This is the top half of the body shell of a small folding quadcopter, 100,000 a year, flown in dry weather. Heights count from its joint with the lower shell, x from the centreline, y from midway between the rotors (nose negative). Four arms swing on tubes of the lower shell at x ±45.5, y ±53, which end 4.7 mm up with 3.1 mm bores; beside each, a pawl that ends 4.5 mm up and its spring, pushing with up to 23 N, must be kept down. A canopy screws on at (±17.1, −51.5) and (±13.2, 38.6), over a circuit board, and two 3 mm lamps look forward at x ±15.9, centred on the joint. Two 1.4 mm pegs of the canopy go into the deck at (13.7, −52.6) and (−11.6, 42.4). Four screws come up through posts of the lower shell at (±23.3, −17) and (±12, 55.5), which end 0.8 mm below the joint; all screws are 1.4 mm tapping screws. At (±31.5, ±45.3) a 3 mm sleeve on each motor's leads, its top 0.55 mm below the joint, must be kept down too. Blades sweep 20 mm up, and folded arms come within 33 mm of the centreline. Any motor, 34 mm from its hinge, may be pushed with 10 N up, down or toward the arm's open stop.

The shell has to tie four hinges together and cover their detents, so I mould deck, fins and brace tops as one ABS piece. Walls are 1.0 mm, and 1.15 on the deck and the flat brace tops, which carry load.

At each hinge a 2.95 mm spigot goes down the tube and takes a screw from below. A 7.4 mm pad lands on the tube's end, so tightening the screw doesn't pinch the arm. The open arm bears 4.9 mm from its hinge, where 10 N at the motor becomes 69 N; the brace tips are solid there and share it with the lower shell. A rib stops 0.2 mm above each pawl, and a hook behind each spring's pocket takes part of its push.

The lamp holes are half round at the joint, so the mould opens straight. An arch in the deck keeps the wall whole over each lamp's flange. The fins crest 14 mm up, under the blades.

CAD program (CadQuery, mm):

```python
"""Upper frame."""

import math
import cadquery as cq

WALL = 1.0
STOUT = 1.15
RIB = 1.3
DRAFT = 1.5
PILOT = 1.1
CLEAR = 1.6
BOSS = 3.2
GRIP = 4.6
LEAD_IN = 0.3
SEAM = 42  # where the upper and the lower frame meet
HINGE_X = 45.5
HINGE_Y = 53
ARM_ANGLE = 30
FOLD = 120
ARM_HALF = 4.8
ARM_TOP = 46.5
PIVOT_TOP = ARM_TOP + 0.2
SPIGOT = 2.95
SPIGOT_END = 41.5
HINGE_SEAT = 40.4
HINGE_SCREW = 6
NOSE_WALL = -60.5
TAIL = 61
WAIST = (22.4, -8.9)
TUB = [(0, NOSE_WALL), (23.4, NOSE_WALL), (26.5, -54), (26.5, -15), (WAIST[0], WAIST[1] - 1.5), (WAIST[0] - 0.6, 12), (21.6, 57), (20.4, TAIL), (0, TAIL)]
DECK = [(-64, 44), (-47.5, 44), (-44, 47.5), (-30, 49.2), (-15, 49.6), (-9, 46.2), (11, 46.2), (30, 47), (64, 47)]
DECK_OPENING = [(0, -56), (9.6, -56), (14, -35), (17, -18), (17, 0), (11, 28), (7, 54), (0, 54)]  # under the canopy
SHOULDER_PLAN, SHOULDER_TOP = [(21.4, -28.5), (28.8, -28.5), (29.7, -26), (27.5, -12.5), (21.4, -8.2)], 50.3
FRONT_FIN = [(-62.3, 22.4, 47.2, 24.2, 49, 25.6, 44.5), (-57, 21.7, 49.6, 25.3, 51.8, 28.8, 45.5), (-52, 21.6, 51.4, 25.9, 53.6, 30.1, 46.5),
             (-45, 21.6, 53.2, 26.5, 55.4, 30.6, 48), (-38, 21.6, 54, 26.7, 56.2, 30.7, 48.5), (-31, 21.7, 53, 26.4, 55.3, 30.4, 48),
             (-26.3, 22, 50.7, 25.8, 52.6, 30, 47)]
REAR_FIN = [(10.5, 19.7, 44.5, 21, 46.9, 22.3, 43.6), (20, 19.3, 45.5, 22, 49.4, 23.5, 44.5), (30, 19, 46, 22.6, 52, 24.8, 45.5),
            (40, 18.9, 46.2, 22.6, 53.8, 26, 46), (50, 18.8, 46.2, 22, 54.5, 25.7, 46), (59, 18.8, 46.2, 21.2, 53.8, 23.6, 46),
            (65.3, 19.3, 46.2, 20.5, 51.8, 21.8, 46)]
CREST_HALF, CREST_HEIGHT = 0.6, 0.9
BROW = [(11.8, -69.4), (24.6, -63.1), (24.6, -59.8), (17.6, -59.8), (11.2, -66.8)]
BROW_ROOT = [(16.1, -59.6), (15.9, -60.7), (19.5, -60.7), (22.3, -62.5), (24.7, -62.5), (28.4, -56.4), (27, -55.2), (22, -59), (17.8, -58.5)]
DECK_PANELS = [[(15.9, -34), (20.4, -41), (20.4, -43), (14.9, -43)], [(17.7, -34.4), (20.6, -38.9), (20.6, -16), (19.6, -16), (19.6, -23)],
               [(14.4, 24), (18.2, 18.6), (18.2, 11), (17.3, 11), (17.3, 18.2), (14.4, 22.4)]]
DECK_STUD = (17.4, -39.6, 48.9)
BROW_PLANE = cq.Plane((24.2, -62.7, 48.7), normal=(-0.08, -0.2, 1))
BROW_THICKNESS = 1.2
BRACES = {-1: [(25, -55.5), (47.1, -61.1), (50.7, -57.4), (51.9, -53.6), (51, -48.9), (29.3, -28.6), (25, -28.6)],
          1: [(21.3, 52.5), (21.3, 20.3), (48.9, 45.3), (51.7, 50.4), (51.4, 54.6), (50.2, 57.4), (47.1, 61.1)]}
BRACE_RECESS = {-1: [(31, -49.6), (43.4, -51.6), (31, -38.2)], 1: [(26.3, 46.2), (26.3, 32), (43.6, 49.6)]}
BRACE_TOP = 49
BRACE_CHAMFER = 1.4
RECESS_DEPTH = 1.1
MOUTH_TOP = 46.8
MOUTH_SIDE = 7.4
OPEN_STOP = 4.9
LAMP_X = 15.9
LAMP_HOOD, LAMP_HOOD_LENGTH, LAMP_HOOD_RAMP = 5.8, 3.5, 1  # behind each brow, the deck's wall arches over the lamp's flange
SHELL_SCREWS, SHELL_JOINT = [(23.3, -17), (12, 55.5)], 41.2
PAWL_PEG_AT = (8.2, 11)
PAWL_Z = 41.9
PAWL_HEIGHT = 4.6
SPRING = 3.6
SPRING_FITTED = 6.4
SPRING_AT = (7, 2.6)
SPRING_Z = 43.7
SLEEVE = 3
SLEEVE_AT = (14, 7.7)
SLEEVE_Z = 39.95
CANOPY_SCREWS = [(17.1, -51.5, 44, 45.2), (13.2, 38.6, 47, 49)]  # with the heights of the deck and of the ear
CANOPY_PEGS = [(13.7, -52.6, 44), (-11.6, 42.4, 47)]  # under two ears


def lean(height, draft=DRAFT):
    return abs(height) * math.tan(math.radians(draft))


def polar(radius, angle):
    return radius * math.cos(math.radians(angle)), radius * math.sin(math.radians(angle))


def both(half):
    """A whole outline from its right half."""
    return half + [(-x, y) for x, y in reversed(half) if x]


def mirrored(points):
    return [(side * x, *rest) for x, *rest in points for side in (1, -1)]


def pair(*solids):
    return [*solids, *(s.mirror("YZ") for s in solids)]


def group(solids):
    """Several solids on one workplane."""
    return cq.Workplane("XY").newObject(solids).solids()


def inset(points, depth):
    """An outline moved inward."""
    sense = math.copysign(1, sum(a[0] * b[1] - b[0] * a[1] for a, b in zip(points, points[1:] + points[:1])))
    moved = []
    for before, here, after in zip(points[-1:] + points, points, points[1:] + points[:1]):
        a, b = ((cq.Vector(q) - cq.Vector(p)).normalized() for p, q in ((before, here), (here, after)))
        step = sense * depth / (1 + a.dot(b))
        moved.append((here[0] - (a.y + b.y) * step, here[1] + (a.x + b.x) * step))
    return moved


def rect(x0, y0, x1, y1):
    return [(x0, y0), (x1, y0), (x1, y1), (x0, y1)]


def stack(*levels):
    """A solid with flat facets through (outline, height) levels."""
    return cq.Solid.makeLoft([cq.Wire.makePolygon([cq.Vector(x, y, z) for x, y in points], close=True) for points, z in levels], True)


def prism(points, root, tip, draft=DRAFT):
    """An outline at height root, drawn to height tip with draft."""
    return stack((points, root), (inset(points, lean(tip - root, draft)), tip))


def block(x0, y0, x1, y1, root, tip, draft=0.75):
    return prism(rect(x0, y0, x1, y1), root, tip, draft)


def post(x, y, diameter, root, tip, draft=0.75):
    """A boss or core pin that has its diameter at the tip and grows toward the root."""
    start, way = cq.Vector(x, y, root), cq.Vector(0, 0, math.copysign(1, tip - root))
    if not draft:
        return cq.Solid.makeCylinder(diameter / 2, abs(tip - root), start, way)
    return cq.Solid.makeCone(diameter / 2 + lean(tip - root, draft), diameter / 2, abs(tip - root), start, way)


def peg(x, y, diameter, root, tip):
    """A hanging post with a chamfered tip."""
    return cq.Workplane(obj=post(x, y, diameter, root, tip, 0.6)).faces("<Z").chamfer(LEAD_IN).val()


def rod(diameter, start, end):
    way = cq.Vector(end) - cq.Vector(start)
    return cq.Solid.makeCylinder(diameter / 2, way.Length, cq.Vector(start), way)


def across(profile, half=80):
    """A side profile (y, z), drawn out to both sides."""
    return cq.Workplane("YZ", origin=(-half, 0, 0)).polyline(profile).close().extrude(2 * half).val()


def under_brow(drop=0):
    """All that lies under the brow's top face, or that far below it."""
    return cq.Workplane(BROW_PLANE).workplane(offset=-drop).rect(300, 300).extrude(-100).val()


def even(rows, count):
    """Rows at even steps, on curves that pass through the given ones without overshoot."""
    steps = [math.dist(a, b) for a, b in zip(rows, rows[1:])]
    rates = [[(v - u) / h for u, v in zip(a, b)] for a, b, h in zip(rows, rows[1:], steps)]
    slopes = [rates[0], *([2 * p * q / (p + q) if p * q > 0 else 0 for p, q in zip(a, b)] for a, b in zip(rates, rates[1:])), rates[-1]]
    result = []
    for i in range(count):
        s, k = i * sum(steps) / (count - 1), 0
        while k < len(steps) - 1 and s > steps[k]:
            s, k = s - steps[k], k + 1
        t, h = s / steps[k], steps[k]
        result.append([(1 + 2 * t) * (1 - t) ** 2 * a + t * (1 - t) ** 2 * h * p + t * t * (3 - 2 * t) * b + t * t * (t - 1) * h * q
                       for a, b, p, q in zip(rows[k], rows[k + 1], slopes[k], slopes[k + 1])])
    return result


def chain(*runs):
    """A closed wire: a run of several points is curved; gaps between runs are bridged."""
    edges = []
    for run, following in zip(runs, runs[1:] + runs[:1]):
        points = [cq.Vector(p) for p in run]
        if len(points) > 1:
            edges.append(cq.Edge.makeSpline(points))
        edges.append(cq.Edge.makeLine(points[-1], cq.Vector(following[0])))
    return cq.Wire.assembleEdges(edges)


def hinge_place(side, end):
    """The open arm's frame: x runs from the hinge to the motor."""
    return cq.Location((side * HINGE_X, end * HINGE_Y, 0), (0, 0, 1), 90 - side * (90 - end * ARM_ANGLE))


def at_hinges(*solids):
    """Features that are drawn with x inboard from the hinge and y along the folded arm, at all four hinges."""
    rear = [solid.mirror("XZ").translate(cq.Vector(-HINGE_X, HINGE_Y, 0)) for solid in solids]
    return pair(*rear, *(solid.translate(cq.Vector(-HINGE_X, -HINGE_Y, 0)) for solid in solids))


def fin(rows, depth):
    """A fin's outside (depth 0), or what lies that deep inside it."""
    rows = even(rows, 14)
    if depth:
        rows = [row for row in rows[1:-1] if row[5] - row[1] > 4.4]
    sections = []
    for k, (y, xi, zi, xc, zc, xo, zo) in enumerate(rows):
        slope = lean(1) * (1 - 2 * k / (len(rows) - 1))
        foot, neck = SEAM - 1 - depth, zc - CREST_HEIGHT
        if depth:
            xi, xo, top = xi + 1.1 * depth, xo - 1.1 * depth, neck - max(1.2, 0.32 * (neck - zi)) * depth
            crown = [[(xi - lean(zi - foot), foot)], [(xi, zi - depth)], [(xc - 0.5, top)]]
            flank, zo = (xc + 0.5, top), zo - depth
        else:
            crown = [[(xi - lean(zi - foot), foot)], [(xi, zi)], [(xc - CREST_HALF - 0.2, neck)], [(xc - CREST_HALF, zc)], [(xc + CREST_HALF, zc)]]
            flank = (xc + CREST_HALF + 0.2, neck)
        edge = (xo - lean(zo - SEAM), zo)
        bulge = (flank[0] + 0.66 * (edge[0] - flank[0]), flank[1] + 0.42 * (zo - flank[1]))
        runs = [*crown, [flank, bulge, edge], [(xo + lean(SEAM - foot), foot)]]
        sections.append(chain(*([(x, y + slope * (z - SEAM), z) for x, z in run] for run in runs)))
    return cq.Solid.makeLoft(sections)


def deck_solid(depth=0.0):
    """All that lies under the deck, lowered by depth."""
    return across(inset([*DECK, (DECK[-1][0], 20), (DECK[0][0], 20)], depth))


def brace(end, depth):
    """Half a brace, from the seam to its top face."""
    plan, start, knee = inset(BRACES[end], depth), SEAM - (1.5 + depth), BRACE_TOP - (BRACE_CHAMFER + 0.4 * depth)
    solid = stack((inset(plan, -lean(start - SEAM)), start), (inset(plan, lean(knee - SEAM)), knee),
                  (inset(plan, lean(knee - SEAM) + BRACE_CHAMFER - 0.6 * depth), BRACE_TOP - depth * STOUT / WALL))
    dish = inset(BRACE_RECESS[end], -0.6 * depth)
    return solid.cut(stack((inset(dish, 0.8), BRACE_TOP - RECESS_DEPTH - depth * STOUT / WALL), (inset(dish, -0.2), BRACE_TOP + 0.3 - depth)))


def upper_skin(depth):
    """The upper frame's bodies: tub, shoulders, fins and brace tops."""
    start = SEAM - 2 - depth
    tub = prism(inset(both(TUB), depth - lean(start - SEAM)), start, 55).intersect(deck_solid(depth * STOUT / WALL))
    shoulder = prism(inset(SHOULDER_PLAN, depth - lean(start - SEAM)), start, SHOULDER_TOP - depth)
    return [tub, *pair(shoulder, fin(FRONT_FIN, depth), fin(REAR_FIN, depth), *(brace(end, depth) for end in BRACES))]


def brow():
    plate = prism(BROW, SEAM, 55, 0).cut(under_brow(BROW_THICKNESS))
    root = stack((BROW_ROOT, SEAM - 0.5), ([(x - 0.1, y - 0.45) for x, y in inset(BROW_ROOT, 0.25)], 53))
    return plate.fuse(root).intersect(under_brow())


def mouths():
    """The room that each arm sweeps in the tip of its brace, from the seam up."""
    folded = [polar(math.hypot(x, y), FOLD + math.degrees(math.atan2(y, x))) for x, y in ((22, MOUTH_SIDE), (9, MOUTH_SIDE), (0, ARM_HALF + 0.45))]
    behind = polar(ARM_HALF + 0.5, 240)
    stop = ARM_HALF + 0.12  # the arm bears next to the fork's roof, where the stop is rooted
    plan = [(0, -ARM_HALF - 0.35), (OPEN_STOP - 1.5, -stop), (OPEN_STOP, -stop), (OPEN_STOP, -9), (12, -9), (12, 14), *folded, behind]
    cutter = prism(plan, SEAM - 0.5, MOUTH_TOP, 3).moved(hinge_place(1, -1))
    return pair(cutter, cutter.mirror("XZ"))


def stop_blocks():
    """Solid corners in the tips of the braces: the open arms bear on them."""
    corner = block(0, -9, 9, 1, BRACE_TOP, SEAM, DRAFT).moved(hinge_place(1, -1))
    return pair(*(solid.intersect(brace(end, WALL / 2)) for solid, end in ((corner, -1), (corner.mirror("XZ"), 1))))


def lamp_holes():
    return pair(rod(3.1, (LAMP_X, NOSE_WALL - 1, SEAM), (LAMP_X, NOSE_WALL + WALL, SEAM)), rod(4, (LAMP_X, NOSE_WALL + WALL, SEAM), (LAMP_X, NOSE_WALL + WALL + 1.1, SEAM)))


def lamp_hood():
    arch = rod(LAMP_HOOD, (LAMP_X, NOSE_WALL - 1, SEAM), (LAMP_X, NOSE_WALL + LAMP_HOOD_LENGTH, SEAM))
    arch = cq.Workplane(obj=arch).faces(">Y").chamfer(LAMP_HOOD_RAMP).val()
    return arch.intersect(prism(both(TUB), SEAM, SEAM + LAMP_HOOD))


def canopy_pilots():
    return [post(x, y, PILOT, deck + 1, deck - GRIP, 0) for x, y, deck, _ in mirrored(CANOPY_SCREWS)]


hinges = mirrored([(HINGE_X, end * HINGE_Y) for end in BRACES])
frame = (
    cq.Workplane("XY")
    .union(group(upper_skin(0)))
    .union(group(pair(brow(), lamp_hood())))
    .cut(group(upper_skin(WALL)))
    .intersect(cq.Workplane("XY", origin=(0, 0, SEAM)).box(300, 300, 100, centered=(True, True, False)))
    .cut(group([prism(both(DECK_OPENING), 53, SEAM + 0.5)]))
    .union(group(stop_blocks()))
    .cut(group(mouths() + lamp_holes()))
)
# three louvre ribs on each shoulder
frame = frame.union(group(pair(*(
    prism([(22.9, y), (22.9, y - 0.9), (27.3 + 0.4 * k, y - 4.4), (27.2 + 0.4 * k, y - 3.4)], SHOULDER_TOP - 0.3, SHOULDER_TOP + 0.4)
    for k, y in enumerate((-10.2, -12.6, -15))))))
# raised panels on the deck, and a ridge down the dish of each brace
deck_layer = deck_solid(-0.4).cut(deck_solid(WALL / 2))
frame = frame.union(group(pair(*(prism(panel, SEAM, 52, 0).intersect(deck_layer) for panel in DECK_PANELS))))
for dish in BRACE_RECESS.values():
    (x0, y0), (_, y1), (x2, y2) = sorted(dish)
    ridge = [(x0 - 0.3, (y0 + y1) / 2 - 0.9), (x2 - 1, y2 - math.copysign(0.45, y2)), (x0 - 0.3, (y0 + y1) / 2 + 0.9)]
    frame = frame.union(group(pair(prism(ridge, BRACE_TOP - RECESS_DEPTH - 0.3, BRACE_TOP - 0.4))))
frame = frame.union(group([post(x, y, 2.2, z - 0.8, z + 0.5, 10).cut(post(x, y, 1, z + 0.6, z + 0.1, 10)) for x, y, z in mirrored([DECK_STUD])]))
# thrust pads, which seat on the pivots, and the spigots that locate this frame in them
frame = frame.union(group([post(x, y, 7.4, BRACE_TOP - WALL + 0.2, PIVOT_TOP, 3) for x, y in hinges]))
frame = frame.union(group([peg(x, y, SPIGOT, PIVOT_TOP + 0.1, SPIGOT_END) for x, y in hinges]))
# ribs that keep the pawls and their springs down, and a finger over each sleeve
roofs = cq.Compound.makeCompound(group(pair(*(brace(end, WALL / 2) for end in BRACES))).vals())
inboard, along = SPRING_AT
ribs = at_hinges(block(inboard - 1.2, along - 0.6, inboard, PAWL_PEG_AT[1] - 2, BRACE_TOP, PAWL_Z + PAWL_HEIGHT + 0.2, 0.6),
                 block(inboard + 2.6, along - 0.6, inboard + SPRING_FITTED - 0.4, along + 0.6, BRACE_TOP, SPRING_Z + SPRING / 2 + 0.2, 0.6),
                 post(SLEEVE_AT[0] + 1.7, SLEEVE_AT[1], 1.6, BRACE_TOP, SLEEVE_Z + SLEEVE / 2 + 0.1))
frame = frame.union(group([rib.intersect(roofs) for rib in ribs]))
# a hook behind each spring's pocket, so that both frames carry the spring's push
back, top = inboard + SPRING_FITTED + RIB - 0.05, SPRING_Z + SPRING / 2 + 0.6
hook = stack(*((rect(back + lead, along - 2, back + 1.7, along + 2), z) for lead, z in ((0, BRACE_TOP), (0.03, top - 0.8), (0.5, top - 1.3))))
frame = frame.union(group([solid.intersect(roofs) for solid in at_hinges(hook)]))
# bosses for the shell and canopy screws
shell = mirrored([(*SHELL_SCREWS[0], SHOULDER_TOP), (*SHELL_SCREWS[1], DECK[-1][1])])
frame = (
    frame
    .union(group([post(x, y, BOSS, top - WALL / 2, SHELL_JOINT) for x, y, top in shell]))
    .union(group([post(x, y, BOSS, deck - WALL / 2, deck - GRIP + 0.1) for x, y, deck, _ in mirrored(CANOPY_SCREWS)]))
    .cut(group([post(x, y, PILOT, SHELL_JOINT - 1, SHELL_JOINT + GRIP, 0) for x, y, _ in shell]))
    .cut(group([post(x, y, PILOT, SPIGOT_END - 1, HINGE_SEAT + HINGE_SCREW + 0.6, 0) for x, y in hinges] + canopy_pilots()))
    .cut(group([post(x, y, CLEAR, deck + 1, deck - STOUT - 0.1, 0) for x, y, deck in CANOPY_PEGS]))
)

result = frame
```
